Below each of a drone's four motors hangs a vertical pipe, and this part carries spray at 3 bar from it to a nozzle that must lean 18° outward, to the left or right of the craft. Its upper end is bonded 20 mm deep into a 12.8 mm seat, where an M3 set screw, 14 mm below the part's top, fixes its direction; seen from above, that screw stands 135° from the lean, clockwise on two arms and anticlockwise on the other two. Its lower end goes 12 mm into a compression fitting for 1/2 inch tube; the liquid is pesticide, which must not reach the screw, and 4,000 are needed a year, alike for all arms.

The fitting asks for 12.7 mm tube and the liquid for something that doesn't corrode, so this is 304 stainless tube with a 1.2 mm wall, bent once and painted outside, except on the top 20 mm and the last 12 mm. These are masked: the seat leaves only 0.05 mm a side, which a powder coat of 0.06 mm or more would overfill, and both the bond and the fitting need bare steel.

The upper leg is 32 mm: 20 mm in the seat and 12 mm free before the bend. The bend turns 18° on a 40 mm radius, about three diameters. The lower leg is 26 mm, so 14 mm of straight tube stays clear of the fitting.

The set screw needs a flat to fix the direction. I mill two, at 135° to either side of the lean, so one piece fits all four arms. Each is 0.4 mm deep and leaves 0.8 mm of wall.

The flats lie 11 to 17 mm below the top. Above them the tube is round, and 11 mm of unbroken bond keeps the liquid from the screw.

The model, in CadQuery:

```python
"""Nozzle tube."""

import math

import cadquery as cq

SIDES = (1, -1)
NOZZLE_TUBE_D, NOZZLE_TUBE_WALL, NOZZLE_TUBE_IN, NOZZLE_LEGS, NOZZLE_BEND_R, NOZZLE_LEAN = 12.7, 1.2, 20, (32, 26), 40, 18
NOZZLE_FLAT = 5.95
NOZZLE_FLAT_L = 6
NOZZLE_FLAT_ANGLE = 135
AIM_SCREW_AT = 6
NOZZLE_FLAT_Z = AIM_SCREW_AT - NOZZLE_TUBE_IN  # above the flats the tube is round, and its bond keeps the liquid from the screw

lean = math.radians(NOZZLE_LEAN)
bend = (NOZZLE_BEND_R * (1 - math.cos(lean)), -NOZZLE_BEND_R * math.sin(lean))
path = (
    cq.Workplane("XZ")
    .lineTo(0, -NOZZLE_LEGS[0])
    .tangentArcPoint(bend, relative=True)
    .polarLine(NOZZLE_LEGS[1], NOZZLE_LEAN - 90)
)
tube = (
    cq.Workplane("XY")
    .circle(NOZZLE_TUBE_D / 2)
    .circle(NOZZLE_TUBE_D / 2 - NOZZLE_TUBE_WALL)
    .sweep(path)
)
for side in SIDES:  # two flats: the set screw bears on one or the other, depending on the arm
    tube = tube.cut(
        cq.Workplane("XY")
        .box(NOZZLE_TUBE_WALL, NOZZLE_TUBE_D / 2, NOZZLE_FLAT_L, centered=(False, True, True))
        .translate((NOZZLE_FLAT, 0, NOZZLE_FLAT_Z))
        .rotate((0, 0, 0), (0, 0, 1), side * NOZZLE_FLAT_ANGLE)
    )

result = tube
```
